Turning shoulder of a bartending robot arm; 400 a year. Datum: centre of its underside, x forward, y left, z up.
- Below: waist reducer, flange 115 mm, eight M5 on a 102 circle, peak 178 N m; stop ring, four M6 on 128, two 6 mm dowels at x ±64.
- Upper arm swings about a cross axis at x 20, z 180. It is 88 mm wide up to 68 mm from that axis, and wider beyond. It swings from 73° back to 152° forward of upright; once mounted, the collar stops it at about 115° forward.
- Left, seat at y 56: reducer, body 72, flange 93, six M5 on 82, peak 107 N m.
- Right, seat at y −56: stub axle, pilot 56, four M4 on 64.
- Motor, 60 square and 118 long, lies across, 125 mm from the axis; three M5 hold its plate on the left seat.
- A bundle of leads, 18 mm thick, rises on the waist axis and leaves through the stub. Below, it passes a sleeve whose flange, 40 across and 2.5 thick, lies between reducer and shoulder. On the right cheek a clamp holds it at x 10, z 120, with two M3 44 mm apart; an earth lug, M4, sits at x −22, z 127.
- A 4 mm pin through the right cheek, 44 mm from the cross axis, sets the upper arm's zero; a rubber plug closes the hole afterwards.
- A cover closes each side; 210 mm at most over both.
- Turns inside a 252 mm collar at z 39 to 47; splashed with syrup.

The part must hold two bearing points in line, house a motor and pass cables, all in one stiff piece. That suits a hollow A356 sand casting with two cores, 5.5 mm walls and 1.2° of draft.

Two cheeks stand 92 mm apart, which leaves the arm 2 mm a side. Their rounded tops have a radius of 54 mm, inside the 68 mm at which the arm widens. The cheeks are 10 mm thick at the seats. The side faces lie at ±72 mm, so the 118 mm motor fits between them through a window on the left, and each cover has 33 mm of depth to use. Its rear edge must be rounded or drawn in: a square corner at x −72, y 105 would sweep 127 mm, and the collar's radius is 126 mm.

The round foot, 140 mm across, rises as a cone to brace the front. A recess 3 mm deep centres the waist reducer. Its eight screws carry 178 / 0.051 / 8 = 436 N each at peak, across the screw, from turning. The upper arm's peak of 107 N m also tips the foot, and pulls the worst screw with up to 107 / (4 × 0.051) = 525 N. At a friction of 0.15 the two ask for 436 / 0.15 + 525 = 3.4 kN of preload; an M5 of class 8.8 gives about 6 kN.

Both sides and the foot are milled. The rest stays as cast and is painted, with the seats masked.

CAD program (build123d, mm):

```python
"""Shoulder."""

import math
from collections import namedtuple
from functools import cache
from build123d import *

J2 = (20, 180)  # axis 2 in the shoulder: ahead of axis 1, above the foot
DRAFT = 1.2
STOCK = 1.5  # on cast faces that are machined
FILLET = 3  # in cast corners
WALL = 5.5  # of the castings
LEAD_IN = 0.5
PITCH = {3: 0.5, 4: 0.7, 5: 0.8, 6: 1, 8: 1.25}
ZERO_PIN, ZERO_DEPTH = 4, 5
ZERO_2 = (44, 210)
Cup = namedtuple("Cup", "flange thick circle screw body long output out_circle out_count out_screw wave")
CUP_20 = Cup(93, 8, 82, 5, 72, 26, 56, 32, 8, 6, 49)
CUP_SCREWS = 6
Hat = namedtuple("Hat", "flange thick circle screw body long pilot in_circle shaft bore reach wave")
HAT_25 = Hat(115, 22, 102, 5, 90, 45, 60, 77, 38, 29, 28, 61)
HAT_SCREWS = 8
Pulley = namedtuple("Pulley", "pitch teeth belt bore key hub screw")
Stage = namedtuple("Stage", "driven driver length at")  # a belt stage; at: the driven pulley from the reducer's seat
STAGE_2 = Stage(Pulley(5, 24, 9, 12, 4, 0, 4), Pulley(5, 24, 9, 14, 5, 0, 4), 370, 16)
FORK_BEARING = (40, 52, 7)  # 6808
Washer = namedtuple("Washer", "waves thick free newtons")  # the wave washer behind a support bearing, which floats; newtons: as fitted
FORK_WASHER = Washer(5, 0.5, 1.9, 140)
SEAM = 72
COVER_PILOT = 6
COVER_SUNK = 1.2
COVER_BOSS = 5.5
COVER_PLAY = 0.4  # of its pilots in their recesses, for the scatter of the moulding's shrinkage
GROMMET = (7, 3.6, 6)
STRIKER_CIRCLE, STRIKER_DOWEL = 128, (6, 16)
SHOULDER_FRONT = (123, 68)
SHOULDER = [(26, 11, 7), (*SHOULDER_FRONT, -90), (*J2, 54), (-78, 150, -42), (-50, 90, 22), (-65, 11, 7)]
SHOULDER_GAP = [(-110, 110, 12), (5, 84, -40), (95, 92, 12), (120, 260, 20), (-110, 260, 20)]
SHOULDER_ROOM = [(19, 24, 7), (*SHOULDER_FRONT, -97), (21, 101, 10), (2, 104, 14), (-51, 90, 14.5), (-58.5, 24, 7)]
SHOULDER_CHEEK, SHOULDER_SEAT, SHOULDER_FLOOR, SHOULDER_FOOT, SHOULDER_PILOT = 46, 56, 17, 70, 3
MOTOR_2_X = -33
Stub = namedtuple("Stub", "flange thick circle screw pilot pilot_long journal_from bore bearing washer")
FORK_STUB = Stub(76, 4, 64, 4, 56, 10, 11, 32, FORK_BEARING, FORK_WASHER)
Sleeve = namedtuple("Sleeve", "outside bore long flange play")  # play: of the flange in its seat
SLEEVE_1 = Sleeve(27.5, 24.5, 79, 40, 0.1)
SLEEVE_FLANGE = 2.5
PLATE_2_SLOTS = [(-18, 38), (18, 38), (20, -38)]
CLAMP_LONG = 12
CLAMP_SCREWS = 44
SHOULDER_EARTH = (-22, 127)
SHOULDER_CLAMP = (10, 120)


def wrap(circles):
    """The arcs (start, middle, end) of a band laid anticlockwise round circles (x, y, r); it passes outside a negative r, which makes a hollow."""
    def normal(a, b):
        return math.atan2(b[1] - a[1], b[0] - a[0]) - math.acos((a[2] - b[2]) / math.dist(a[:2], b[:2]))

    arcs = []
    for before, c, after in zip([circles[-1], *circles], circles, [*circles[1:], circles[0]]):
        start, way = normal(before, c), math.copysign(1, c[2])
        sweep = way * ((way * (normal(c, after) - start)) % math.tau)
        arcs.append([(c[0] + c[2] * math.cos(start + k * sweep), c[1] + c[2] * math.sin(start + k * sweep)) for k in (0, 0.5, 1)])
    return arcs


def band(circles, plane=Plane.XY):
    """The face inside that band."""
    if len(circles) == 1:
        return Face(Wire.make_circle(circles[0][2], plane.shift_origin(plane.from_local_coords(circles[0][:2]))))
    arcs = [[plane.from_local_coords(p) for p in arc] for arc in wrap(circles)]
    return Face(Wire([edge for a, b in zip(arcs, [*arcs[1:], arcs[0]]) for edge in (Edge.make_three_point_arc(*a), Edge.make_line(a[2], b[0]))]))


def inset(circles, by):
    return [(x, y, r - by) for x, y, r in circles]


def rounded_box(x0, x1, y0, y1, r):
    return [(x1 - r, y0 + r, r), (x1 - r, y1 - r, r), (x0 + r, y1 - r, r), (x0 + r, y0 + r, r)]


def polar(radius, angle, centre=(0, 0)):
    return centre[0] + radius * math.cos(math.radians(angle)), centre[1] + radius * math.sin(math.radians(angle))


def ring(diameter, count, start=0, centre=(0, 0)):
    return [polar(diameter / 2, start + k * 360 / count, centre) for k in range(count)]


def side(y):
    """The side view (x, z), at that y."""
    return Plane.XZ.offset(-y)


def level(z):
    """The plan view (x, y), at that z."""
    return Plane.XY.offset(z)


def across(x):
    """The end view (y, z), at that x."""
    return Plane.YZ.offset(x)


def prism(circles, view, start, end, draft=0):
    """The outline carried from start to end along the view's axis; it narrows toward the end by the draft."""
    face, way = band(circles, view(start)), view(end).origin - view(start).origin
    if draft < 0:
        return prism(inset(circles, abs(end - start) * math.tan(math.radians(draft))), view, end, start, -draft)
    if draft:
        return Solid.extrude_taper(face if face.normal_at().dot(way) > 0 else -face, way, draft)
    return Solid.extrude(face, way)


def drafted(circles, rim, half):
    """A casting's body from -half to half: fullest at the parting, and of the given outline at y = rim."""
    left = prism(inset(circles, -rim * math.tan(math.radians(DRAFT))), side, 0, half, DRAFT)
    return left.fuse(left.mirror(Plane.XZ)).clean()


def cushion(circles, half, radius):
    """The outline from y = -half to half, with both its edges rounded."""
    body = prism(circles, side, -half, half)
    return body.fillet(radius, body.edges().filter_by(Plane.XZ))


def turned(points, axis=Axis.Z):
    """A body of revolution from its half section (radius, height); a third number rounds that corner."""
    place = {"Z": lambda r, h: (r, 0, h), "Y": lambda r, h: (r, h, 0), "X": lambda r, h: (h, r, 0)}["XYZ"[list(axis.direction).index(1)]]
    section = Face(Wire.make_polygon([Vector(place(*p[:2])) + axis.position for p in points]))
    for p in (p for p in points if len(p) > 2):
        section = section.fillet_2d(p[2], [section.vertices().sort_by_distance(Vector(place(*p[:2])) + axis.position)[0]])
    return Solid.revolve(section, 360, axis)


def hollowed(body, gaps, radius, within=math.inf):
    """The body less the gaps, with their edges rounded where they lie within that distance of the parting."""
    left, skin = body.cut(*gaps).solid(), body.shell()
    return left.fillet(radius, [e for e in left.edges() if abs((e @ 0.5).Y) < within and skin.distance_to(e @ 0.5) < 1e-3 and any(gap.distance_to(e @ 0.5) < 1e-3 for gap in gaps)])


def block(x0, x1, y0, y1, z0, z1):
    return Solid.make_box(x1 - x0, y1 - y0, z1 - z0, Plane((x0, y0, z0)))


def frame(origin, z, x):
    return Plane(origin, x_dir=x, z_dir=z).location


Seat = namedtuple("Seat", "name face top floor outline fit", defaults=[False])  # a face, pocket or bore; a fit has a lead-in
Hole = namedtuple("Hole", "name face top spots d depth kind sink", defaults=["drill", 0])  # kind: drill, flat, tap or ream; sink: its countersink, across
VIEWS = {"X": across, "Y": side, "Z": level}


def facing(face, at, spot):
    """The place of a spot on a face, with its z pointing out of the piece."""
    view = VIEWS[face[1]](at)
    return frame(view.from_local_coords(spot), [int(face[0] + "1") * (axis == face[1]) for axis in "XYZ"], view.x_dir)


def drilled_depth(hole):
    return hole.depth + {"tap": 3 * PITCH.get(hole.d, 0), "ream": 1.5}.get(hole.kind, 0)


def drilled_size(hole):
    return round(hole.d - {"tap": PITCH.get(hole.d, 0), "ream": 0.2}.get(hole.kind, 0), 1)


def removed(feature):
    """The solids that a feature takes away."""
    if isinstance(feature, Seat):
        depth, (x, y, r) = abs(feature.top - feature.floor), feature.outline[0]
        if feature.fit:
            return [facing(feature.face, feature.top, (x, y)) * turned([(0, 0), (r + LEAD_IN, 0), (r, -LEAD_IN), (r, -depth), (0, -depth)])]
        return [prism(feature.outline, VIEWS[feature.face[1]], feature.top, feature.floor)]
    r, core, deep = feature.d / 2, drilled_size(feature) / 2, drilled_depth(feature)
    step = [(r, -feature.depth), (core, -feature.depth)] if deep > feature.depth else []
    mouth = [(feature.sink / 2, 0), (r, r - feature.sink / 2)] if feature.sink else [(r, 0)]
    bit = turned([(0, 0), *mouth, *step, (core, -deep), (0, -deep - (0 if feature.kind == "flat" else core * math.tan(math.radians(20))))])
    return [facing(feature.face, feature.top, spot) * bit for spot in feature.spots]


def machine(features):
    """Cuts the features, one after the other, out of the part being built."""
    for feature in features:
        add(removed(feature), mode=Mode.SUBTRACT)


def circle(d, centre=(0, 0)):
    return [(*centre, d / 2)]


def centres(stage):
    """The distance between the pulleys at which the stock belt is taut."""
    a, b = (p.pitch * p.teeth for p in (stage.driven, stage.driver))
    free = stage.length - (a + b) / 2
    return (free + math.sqrt(free ** 2 - 2 * ((a - b) / math.pi) ** 2)) / 4


def below(joint, x, stage):
    return x, joint[1] - math.sqrt(centres(stage) ** 2 - (x - joint[0]) ** 2)


def bearing_of(start, end):
    return math.degrees(math.atan2(end[1] - start[1], end[0] - start[0]))


def about(centre, spots):
    return [(centre[0] + x, centre[1] + y) for x, y in spots]


def around(centre, half_x, half_y, r):
    return rounded_box(centre[0] - half_x, centre[0] + half_x, centre[1] - half_y, centre[1] + half_y, r)


MOTOR_2 = below(J2, MOTOR_2_X, STAGE_2)


def reducer_seat(unit, centre, motor, seat, cheek):
    """In the left cheek: the bore for a cup unit and its ring of threads, two of which lie on the line of the belt."""
    return [Seat("Reducer bore", "+Y", seat, cheek - 1, circle(unit.body, centre), True),
            Hole("Reducer threads", "+Y", seat, ring(unit.circle, CUP_SCREWS, bearing_of(centre, motor), centre), unit.screw, seat - cheek + 2, "tap")]


def stub_seat(stub, centre, seat, cheek):
    """In the right cheek: the bore and threads for a stub axle."""
    return [Seat("Stub bore", "-Y", -seat, 1 - cheek, circle(stub.pilot, centre), True),
            Hole("Stub threads", "-Y", -seat, ring(stub.circle, 4, 45, centre), stub.screw, seat - cheek + 2, "tap")]


Fixing = namedtuple("Fixing", "x y opens sunk", defaults=[COVER_SUNK])  # a cover's screw: the way its notch opens, and how deep its pilot enters the casting


def cover_threads(face, seam, screws, pegs=(), depth=8):
    """The screws' pilots and threads, and the seats of the pegs' bushes."""
    inward = -int(face[0] + "1")
    holes = [Hole("Cover pilots", face, seam, [s[:2] for s in screws if s.sunk], COVER_PILOT + COVER_PLAY, COVER_SUNK, "flat"),
             Hole("Cover threads", face, seam + inward * COVER_SUNK, [s[:2] for s in screws if s.sunk], 3, depth, "tap"),
             Hole("Cover threads", face, seam, [s[:2] for s in screws if not s.sunk], 3, depth + 1, "tap"),
             Hole("Cover bushes", face, seam, pegs, GROMMET[0], GROMMET[2] + 1)]
    return [hole for hole in holes if hole.spots]


def zero_hole(face, top, spot, depth=ZERO_DEPTH):
    return Hole("Zero hole", face, top, [spot], ZERO_PIN, depth, "ream")


def earth_seat(centre, seat):
    """On the floor of a right cheek: a bare face for the lug, whose lead comes from above."""
    return [Seat("Earth seat", "-Y", -seat - STOCK - FILLET, -seat, [(*centre, 5.5), (centre[0], centre[1] + 9, 5.5)]),
            Hole("Earth thread", "-Y", -seat, [centre], 4, 5.5, "tap")]


def clamp_seat(centre, top, seat, depth):
    return [Seat("Clamp seat", "-Y", -top, -seat, around(centre, CLAMP_SCREWS / 2 + 7, CLAMP_LONG / 2 + 2, 5)),
            Hole("Clamp threads", "-Y", -seat, clamp_screws(centre), 3, depth, "tap")]


def clamp_screws(centre):
    return about(centre, [(-CLAMP_SCREWS / 2, 0), (CLAMP_SCREWS / 2, 0)])


def cored(unit, stub, centre, cheek, seat):
    """The bores of both cheeks, as cast."""
    return [prism(circle(d - 4 * STOCK, centre), side, way * (cheek - 1), way * (seat + 3), -DRAFT) for d, way in ((unit.body, 1), (stub.pilot, -1))]


def tray(outline, screws, floor, way, beyond):
    """The room under a cover, sunk into the cheek, less the bosses of the cover's screws and pegs."""
    top = way * (SEAM + STOCK + beyond)
    room = prism(inset(outline, WALL), side, way * floor, top, -DRAFT)
    room = room.fillet(FILLET, room.edges().filter_by_position(Axis.Y, way * floor - 0.1, way * floor + 0.1))
    return room.cut(*[prism(circle(2 * COVER_BOSS + 1, s[:2]), side, way * (floor - 1), top + way, DRAFT) for s in screws])


SHOULDER_COVER_SCREWS = [Fixing(*polar(50.5, 45, J2), 45, 0), Fixing(*polar(96, 142, SHOULDER_FRONT), -38), Fixing(*polar(96, 176, SHOULDER_FRONT), -4), Fixing(18, 10, -90), Fixing(-57, 10, -90)]
SHOULDER_PEGS = [polar(48.5, 5, SHOULDER[3][:2])]
STRIKER_SCREWS, STRIKER_DOWELS = ring(STRIKER_CIRCLE, 4, 45), ring(STRIKER_CIRCLE, 2)
MOTOR_2_SCREWS = about(MOTOR_2, [(x, -y) for x, y in PLATE_2_SLOTS])
PLATE_2 = [(22, -40.5, 9), (25, 40, 6), (-25, 40, 6), (-24, -24, 7)]
SHOULDER_CUTS = [
    Seat("Left seam", "+Y", SEAM + STOCK, SEAM, inset(SHOULDER, -3)),
    Seat("Reducer seat", "+Y", SEAM, SHOULDER_SEAT, circle(CUP_20.flange + 1.5, J2)),
    *reducer_seat(CUP_20, J2, MOTOR_2, SHOULDER_SEAT, SHOULDER_CHEEK),
    Seat("Motor seat", "+Y", SHOULDER_SEAT + STOCK + FILLET, SHOULDER_SEAT, [(MOTOR_2[0] + x, MOTOR_2[1] - y, r + 1.5) for x, y, r in PLATE_2[::-1]]),
    Hole("Motor plate threads", "+Y", SHOULDER_SEAT, MOTOR_2_SCREWS, 5, 10, "tap"),
    *cover_threads("+Y", SEAM, SHOULDER_COVER_SCREWS, SHOULDER_PEGS),
    Seat("Right seam", "-Y", -SEAM - STOCK, -SEAM, inset(SHOULDER, -3)),
    Seat("Stub seat", "-Y", -SHOULDER_SEAT - STOCK, -SHOULDER_SEAT, circle(FORK_STUB.flange + 2, J2)),
    *stub_seat(FORK_STUB, J2, SHOULDER_SEAT, SHOULDER_CHEEK),
    *clamp_seat(SHOULDER_CLAMP, SHOULDER_SEAT + STOCK + FILLET, SHOULDER_SEAT, 6),
    *earth_seat(SHOULDER_EARTH, SHOULDER_SEAT),
    zero_hole("-Y", -SHOULDER_SEAT - STOCK, polar(*ZERO_2, J2), SHOULDER_SEAT + STOCK - SHOULDER_CHEEK + 1),
    *cover_threads("-Y", -SEAM, SHOULDER_COVER_SCREWS, SHOULDER_PEGS),
    Seat("Foot", "-Z", -STOCK - 2, 0, circle(2 * SHOULDER_FOOT + 4)),
    Seat("Reducer pilot", "-Z", 0, SHOULDER_PILOT, circle(HAT_25.flange), True),
    Seat("Seat of the sleeve", "-Z", SHOULDER_PILOT, SHOULDER_PILOT + SLEEVE_FLANGE, circle(SLEEVE_1.flange)),
    Seat("Cable way", "-Z", SHOULDER_PILOT + SLEEVE_FLANGE, SHOULDER_FLOOR + 2, circle(32)),
    Hole("Reducer threads", "-Z", SHOULDER_PILOT, ring(HAT_25.circle, HAT_SCREWS, 22.5), 5, 9, "tap"),
    Hole("Striker threads", "-Z", 0, STRIKER_SCREWS, 6, 12, "tap"),
    Hole("Striker dowels", "-Z", 0, STRIKER_DOWELS, STRIKER_DOWEL[0], STRIKER_DOWEL[1] / 2, "ream"),
]


def shoulder_foot():
    """The round foot, which rises as a cone to brace the front of the shoulder."""
    foot = turned([(0, -5), (SHOULDER_FOOT, -5), (SHOULDER_FOOT, 15, 8), (38, 72, 20), (0, 78)])
    return foot & drafted(rounded_box(-80, 80, -STOCK, 90, 2), SHOULDER_FOOT, SEAM)


@cache
def shoulder_skin():
    with BuildPart() as skin:
        add(hollowed(drafted(SHOULDER, SEAM, SEAM + STOCK), [cushion(SHOULDER_GAP, SHOULDER_CHEEK, 6)], 6))
        add(shoulder_foot())
    return skin.part


@cache
def shoulder_room(beyond=1):
    with BuildPart() as room:
        add(cushion(SHOULDER_ROOM, SHOULDER_CHEEK + 2, 4))
        add(turned([(0, SHOULDER_FLOOR + 0.5), (62, SHOULDER_FLOOR + 0.5, 4), (34, 67, 14), (0, 72)]) & block(10, 70, -42, 42, 0, 80))
        add(prism(around(MOTOR_2, 31.5, 32.5, 3), side, 40, SHOULDER_SEAT + 3))  # motor window
        add(prism(rounded_box(-64.5, 21, 24, 101, 10), side, -40, -SHOULDER_SEAT - 3))  # harness window
        add(cored(CUP_20, FORK_STUB, J2, SHOULDER_CHEEK, SHOULDER_SEAT))
        for way in (-1, 1):
            add(tray(SHOULDER, SHOULDER_COVER_SCREWS + SHOULDER_PEGS, SHOULDER_SEAT + STOCK, way, beyond))
    return room.part


with BuildPart() as shoulder:
    add(shoulder_skin())
    add(shoulder_room(), mode=Mode.SUBTRACT)
    machine(SHOULDER_CUTS)

result = shoulder.part
```
